A belt axis needs a shaft that carries its toothed pulley between two bearings and takes the motor's torque. Positions in mm along the axis from the pulley's middle.

- Pulley: 20 long, bore 14 H7 with a 5 mm keyway; it must not shift.
- Bearings 12 × 24 × 6, from 13.5 to 19.5 on both sides; inner rings 15.8 outside.
- Coupling hub, on one side only: from 33.5 to 48.5, bore 12 with a 4 mm keyway. The next hub starts at 52.5.
- The housing's opening on that side is 19 in diameter.
- Torque 4 N m in both directions; belt load 540 N at the pulley; about 320 rpm.
- Pulley and bearings go on from the ends before the shaft is laid in its housing.
- 300 a year, indoors.

Torque and fits set this part. It is turned from C45, ground on its seats, and has its keyways milled.

The pulley is pressed onto a 14.03 mm collar up to a 15.5 mm shoulder. That shoulder also spaces one bearing and stays below its 15.8 mm inner ring. On the other side a 13.9 mm pilot lets the pulley start straight and stops the second bearing. The bearing seats are 12.01 mm for a press fit. The stub is 11.99 mm, so the hub slides on, and it ends flush with the hub at 48.5 mm.

A 5 × 16 mm keyway drives the pulley and a 4 × 10 mm one the hub. Even if only a 9.5 mm core counted beside the hub's keyway, 4 N m would give 16 × 4,000 / (π × 9.5³) = 24 MPa. Bending between the bearings is 540 × 33 / 4 = 4.5 N m, or 32 × 4,500 / (π × 11³) = 34 MPa if only an 11 mm core counted beside the pulley's keyway.

The model, in OpenSCAD:

```openscad
// Drive shaft.

$fn = 96;

LEAD_IN = 0.5;
SMALL_LEAD_IN = 0.3;
WIDTH = 45;
SIDE = WIDTH / 2;
PULLEY_WIDTH = 17;
FLANGE_T = 1.5;
PULLEY_L = PULLEY_WIDTH + 2 * FLANGE_T;
SHAFT_D = 12;
SEAT_D = SHAFT_D + 0.01;  // k6 in the bearings
STUB_D = SHAFT_D - 0.01;  // g6 in the couplings
PULLEY_BORE = 14;  // H7
// the pulley is pressed over the pilot onto the s6 collar, up to the shoulder
COLLAR_D = PULLEY_BORE + 0.03;
PILOT_D = PULLEY_BORE - 0.1;
SHOULDER_D = 15.5;
BEARING_W = 6;
BEARING_IN = 13.5;
BEARING_OUT = BEARING_IN + BEARING_W;
KEY_W = 4;
KEY_L = 10;
KEY_FLOOR = 3.5;
KEY_AT = 41.5;
PULLEY_KEY_W = 5;
PULLEY_KEY_L = 16;
PULLEY_KEY_FLOOR = 4;
// P9: the keys are tight in their shafts
KEY_SEAT_W = KEY_W - 0.03;
PULLEY_KEY_SEAT_W = PULLEY_KEY_W - 0.03;
BELL_L = 60;
MOTOR_SHAFT_L = 30;
HUB_GAP = 4;
COUPLING_Y = SIDE + BELL_L - MOTOR_SHAFT_L - HUB_GAP / 2;  // the servo's shaft ends with its hub
STUB_END = COUPLING_Y - HUB_GAP / 2;

module shaft() {
    rotate_extrude()
        polygon([
            [0, -BEARING_OUT],
            [SEAT_D / 2 - LEAD_IN, -BEARING_OUT],
            [SEAT_D / 2, -BEARING_OUT + LEAD_IN],
            [SEAT_D / 2, -BEARING_IN],
            [PILOT_D / 2 - SMALL_LEAD_IN, -BEARING_IN],
            [PILOT_D / 2, -BEARING_IN + SMALL_LEAD_IN],
            [PILOT_D / 2, -PULLEY_L / 2 - LEAD_IN],
            [COLLAR_D / 2, -PULLEY_L / 2],
            [COLLAR_D / 2, PULLEY_L / 2],
            [SHOULDER_D / 2, PULLEY_L / 2],
            [SHOULDER_D / 2, BEARING_IN],
            [SEAT_D / 2, BEARING_IN],
            [SEAT_D / 2, BEARING_OUT],
            [STUB_D / 2, BEARING_OUT],
            [STUB_D / 2, STUB_END - LEAD_IN],
            [STUB_D / 2 - LEAD_IN, STUB_END],
            [0, STUB_END]
        ]);
}

// A round-ended keyway along z, open towards +x
module keyway(length, width, floor_x, depth) {
    translate([floor_x, 0, 0])
        rotate([90, 0, 90])
            linear_extrude(depth)
                hull()
                    for (s = [-1, 1])
                        translate([0, s * (length - width) / 2])
                            circle(d = width);
}

difference() {
    shaft();
    keyway(PULLEY_KEY_L, PULLEY_KEY_SEAT_W, PULLEY_KEY_FLOOR, PULLEY_KEY_W);
    translate([0, 0, KEY_AT])
        keyway(KEY_L, KEY_SEAT_W, KEY_FLOOR, KEY_W);
}
```
